A robot's sprung caster needs a fork between its swivel and its wheel arm. Heights z are from the ground; x runs from the swivel axis toward the trailing wheel.

Above sits a swivel block, 64 wide, at x ±20 and z 143 to 168, with M5 threads in both sides at x ±11, z 149 and 161. The arm is 61 wide. It pivots at x −16, z 110 on a 64 mm long pin with M6 threads in its ends. Its nose presses on a 22 mm buffer at x −39, which stands on the fork at z 97 with an M6 stud. A 6 mm cross pin at x −32, z 133 stops the arm's rebound.

At full travel the buffer pushes down with 1.45 kN, and the pivot up with 1.9 kN. The tyre, 150 across and 46 wide, has its axle at x 63, z 75; stay 9 clear. Nothing may rise above z 170. Mud and stones. 200 a year.

Buffer and pivot pull the fork apart, so I close the load path in one piece: a U bent from 4 mm sheet, 64 wide inside, with the buffer on its bottom. Blanks are laser-cut, and the cross pin's holes are drilled in line after bending.

The bottom is 32 long. Across its 6.6 hole, with the cheeks holding the ends, 1.45 kN × 68/8 = 12.3 N m act on 68 mm³: about 180 MPa. Aluminium sheet would be near yielding, so it is S355, ordered in the cold-forming grade S355MC because the inner bend radius is only 4. The bends then end 8 above the underside, and the cheeks' cut-away lower edge begins at 9.5, clear of them.

The bottom stops at x −24, about 14 from the tyre. The cheeks rise to z 168, flush with the block, and take four M5 screws a side. Black powder coating covers it.

The model, in build123d:

```python
"""Caster fork."""

import math
from build123d import *

CLEAR = {2: 2.4, 3: 3.4, 4: 4.5, 5: 5.5, 6: 6.6, 8: 9}  # clearance holes, ISO 273


def grid(us, vs):
    return [(u, v) for u in us for v in vs]


def both(u):
    return (-u, u)


CASTER_PIVOT = (-16, 110)
CASTER_STOP = (-32, 133)
FORK_T = 4
FORK_IN = 32
FORK_LOW = 93
BLOCK_Z, BLOCK_HALF = (143, 168), 20
FORK_SCREWS = grid(both(11), (149, 161))
BUFFER_X = -39
XY, YZ, XZ = Plane.XY, Plane.YZ, Plane.XZ
ADD, CUT, KEEP = Mode.ADD, Mode.SUBTRACT, Mode.INTERSECT


def outline(points):
    """A closed sketch through (u, v) or (u, v, corner radius)."""
    face = Face(Wire.make_polygon([(p[0], p[1], 0) for p in points]))
    for u, v, radius in (p for p in points if len(p) > 2 and p[2]):
        face = face.fillet_2d(radius, [min(face.vertices(), key=lambda w: math.hypot(w.X - u, w.Y - v))])
    return face


def disc(d, at=(0, 0)):
    return Face(Wire.make_circle(d / 2, Plane(origin=(*at, 0))))


def bent(points, t, radii=None):
    """Section of bent sheet: its one face runs through the points, and the metal lies to the left. Inner radii are t unless given."""
    line = [Vector(*p) for p in points]
    ways = [(b - a).normalized() for a, b in zip(line, line[1:])]
    lefts = [Vector(-w.Y, w.X) for w in ways]
    near, far = [tuple(line[0])[:2]], [tuple(line[0] + lefts[0] * t)[:2]]
    for k, corner in enumerate(line[1:-1]):
        r, turns_left = radii[k] if radii else t, ways[k].cross(ways[k + 1]).Z > 0
        other = corner + (lefts[k] + lefts[k + 1]) * (t / (1 + lefts[k].dot(lefts[k + 1])))
        near.append((corner.X, corner.Y, r + t * turns_left))
        far.append((other.X, other.Y, r + t * (not turns_left)))
    return outline(near + [tuple(line[-1])[:2], tuple(line[-1] + lefts[-1] * t)[:2]] + far[::-1])


def prism(sketches, plane, levels, mode=ADD):
    """Extrudes sketches between two levels: of z, x or y for XY, YZ and XZ, else along the plane's normal."""
    low, high = sorted(-v if plane is XZ else v for v in levels)
    faces = [plane.offset(low).location * s for s in (sketches if isinstance(sketches, list) else [sketches])]
    extrude(faces, high - low, dir=plane.z_dir, mode=mode)


def rods(d, spots, plane, levels, mode=ADD):
    prism([disc(d, spot) for spot in spots], plane, levels, mode)


def holes(d, spots, plane, levels):
    rods(d, spots, plane, levels, CUT)


out, top = FORK_IN + FORK_T, BLOCK_Z[1]
side = [(-56, FORK_LOW), (-24, FORK_LOW), (-24, FORK_LOW + 9.5), (-2, FORK_LOW + 9.5, 6), (BLOCK_HALF, 124, 8), (BLOCK_HALF, top, 3), (-BLOCK_HALF, top, 3), (-BLOCK_HALF, 144, 3), (-39, 141, 6), (-56, 118, 6)]
with BuildPart() as part:
    prism(bent([(-out, top), (-out, FORK_LOW), (out, FORK_LOW), (out, top)], FORK_T), YZ, both(60))
    prism(outline(side), XZ, both(out), KEEP)
    holes(CLEAR[5], FORK_SCREWS, XZ, both(out))
    holes(CLEAR[6], [CASTER_PIVOT], XZ, both(out))
    holes(6, [CASTER_STOP], XZ, both(out))
    holes(CLEAR[6], [(BUFFER_X, 0)], XY, (FORK_LOW, FORK_LOW + FORK_T))

result = part.part
```
